This part joins a camera gimbal's roll bearing to the tube that it hangs from, and holds the roll servo. 300 a year.

Datum: the roll axis; seen from behind, x right, y up.
- A 25 mm tube rises from y = 24 at x = 0, its axis 15.5 mm in front of the part. Clamps at y = 30 and 88 take M3 screws at x = ±15.5; a 3 mm pin crosses at y = 38.
- Bearing housing: 23.86 mm spigot on the axis; M3 threads on a 31 mm circle at 60, 180 and 300 degrees.
- Servo: output at (46.3, 63.7); case 20 wide, 40 high, centred at (46.3, 73.7), passing through; M3 screws at x = 41.3 and 51.3, y = 49.7 and 97.7.
- The belt needs 1.5 mm of centre distance either way.
- Sensor posts: M3 at (±47, 0).
- Loads: 1.0 kN upward from the spigot in a landing; 113 N belt pull.

Everything bolts to one plane, so I laser-cut a single plate from 7075. The servo stands off to one side of the tube, and its belt bends the plate there, so I use 1.9 mm. The landing load presses on the housing's hole with only 1,000 N / (24 × 1.9) = 22 MPa, but it also bends the 8 mm bridge between that hole and the window above. Taken as a beam resting at the window's sides, 21 mm apart, the bridge bears 1,000 × 21 / 4 = 5,250 N mm. Over 1.9 × 8² / 6 = 20.3 mm³ that is 259 MPa; 7075-T6 yields above 450 MPa, so it holds.

The servo slides sideways, which keeps its window simple. But the line from the roll axis to its output rises at 54 degrees, so a sideways move changes the centre distance by only cos 54 of itself. For 1.5 mm the servo must move 2.6 mm each way. The window is therefore 25.8 mm wide, and one slot under each ear takes both screws.

Two short wings reach the sensor posts. The outline, 116 × 126 mm, otherwise follows the tube and servo, and windows along the tube, below the servo and in the left wing save weight.

The model, in build123d:

```python
"""Roll servo plate."""

import math
from build123d import *

PLATE = 1.9
HALF = 15.5  # from a tube's axis to a plate, and to a clamp screw
M3 = 3.4  # clearance hole
PIN_D = 3
ROLL_CLAMPS = (30, 88)
ROLL_PIN = 38
CARRIER_PILOT_D = 24
CARRIER_PCD = 31
BELT_PITCH = 3
DRIVE_TEETH = 80
PINION_TEETH = 20
DRIVE_BELT = 318
SERVO_CASE = (40, 20)
SERVO_HOLES = (48, 10)
SERVO_OFFSET = 10
TAKE_UP = 1.5  # of a belt's centre distance, each way
POT_POST_X = 47
CUT = Mode.SUBTRACT


def polar(r, degrees):
    return r * math.cos(math.radians(degrees)), r * math.sin(math.radians(degrees))


def ring(r, count, start=0):
    return [polar(r, start + 360 * k / count) for k in range(count)]


def rounded(corners, radius):
    """A polygon with round corners."""
    twice_area = sum(a[0] * b[1] - b[0] * a[1] for a, b in zip(corners, corners[1:] + corners[:1]))
    with BuildSketch() as sketch:
        Polygon(*(corners if twice_area > 0 else corners[::-1]), align=None)
        fillet(sketch.vertices(), radius)
    return sketch.sketch


def holes(spots, d=M3):
    with Locations(*spots):
        Circle(d / 2, mode=CUT)


def clamp_screws(clamps):
    """Screw centres of clamps given as (x, y, direction of the tube)."""
    return [(x + dx, y + dy) for x, y, angle in clamps for dx, dy in (polar(HALF, angle + 90), polar(HALF, angle - 90))]


def carrier_seat():
    Circle(CARRIER_PILOT_D / 2, mode=CUT)
    holes(CARRIER_SCREWS)


def window(corners, radius=3):
    add(rounded(corners, radius), mode=CUT)


def servo_slide(seat):
    """How far a servo must go sideways, each way, to give the take-up along the line of centres."""
    sideways = (seat * Pos(0, 1)).position - seat.position
    return round(TAKE_UP / abs(sideways.dot(seat.position.normalized())), 1)


def servo_seat(seat):
    """The window for a servo, and the slot under each ear along which it slides to tension its belt."""
    travel = 2 * servo_slide(seat)
    with Locations(seat * Pos(-SERVO_OFFSET, 0)):
        RectangleRounded(SERVO_CASE[0] + 0.6, SERVO_CASE[1] + travel + 0.6, 2, mode=CUT)
        with GridLocations(SERVO_HOLES[0], 0, 2, 1):
            SlotCenterToCenter(SERVO_HOLES[1] + travel, M3, rotation=90, mode=CUT)


def pitch_radius(teeth):
    return teeth * BELT_PITCH / (2 * math.pi)


def centres(teeth, belt):
    """The distance from pulley to pinion at which a belt of that length is taut."""
    big, small = pitch_radius(teeth), pitch_radius(PINION_TEETH)
    b = belt - math.pi * (big + small)
    c = (b + math.sqrt(b * b - 8 * (big - small) ** 2)) / 4
    lean = math.asin((big - small) / c)
    return (b - 2 * lean * (big - small)) / (2 * math.cos(lean))


ROLL_GRIPS = [(0, y, 90) for y in ROLL_CLAMPS]
CARRIER_SCREWS = ring(CARRIER_PCD / 2, 3, 60)
POT_POSTS = [(POT_POST_X, 0), (-POT_POST_X, 0)]
DRIVE_CENTRES = centres(DRIVE_TEETH, DRIVE_BELT)
ROLL_SERVO = Pos(*polar(DRIVE_CENTRES, 54)) * Rot(0, 0, -90)


def roll_seats():
    """The windows along the down tube, and the holes for its clamps and its pin."""
    with Locations((0, ROLL_CLAMPS[0] - 4)):
        RectangleRounded(2 * HALF - 10, 12, 5, mode=CUT)
    window([(x * (HALF - 3), y) for x, y in ((1, ROLL_PIN + 5), (1, ROLL_CLAMPS[1] - 4), (-1, ROLL_CLAMPS[1] - 4), (-1, ROLL_PIN + 5))], 6)
    holes(clamp_screws(ROLL_GRIPS))
    holes([(0, ROLL_PIN)], PIN_D)


side, wing, x, y = HALF + 5, POT_POST_X + 5, ROLL_SERVO.position.X, ROLL_SERVO.position.Y + SERVO_OFFSET
with BuildPart() as part:
    with BuildSketch():
        add(rounded([(wing, -5), (x + 18, y - 32), (x + 18, y + 31), (side, y + 31), (-side, ROLL_CLAMPS[1] + 5), (-side, 14), (-wing, 5), (-wing, -5), (-11, -21), (11, -21)], 5))
        carrier_seat()
        servo_seat(ROLL_SERVO)
        roll_seats()
        window([(21, -9), (40, -2), (47, 8), (55, 40), (24, 40)], 4)
        holes([(-31, -1)], 14)
        holes(POT_POSTS)
    extrude(amount=PLATE)

result = part.part
```
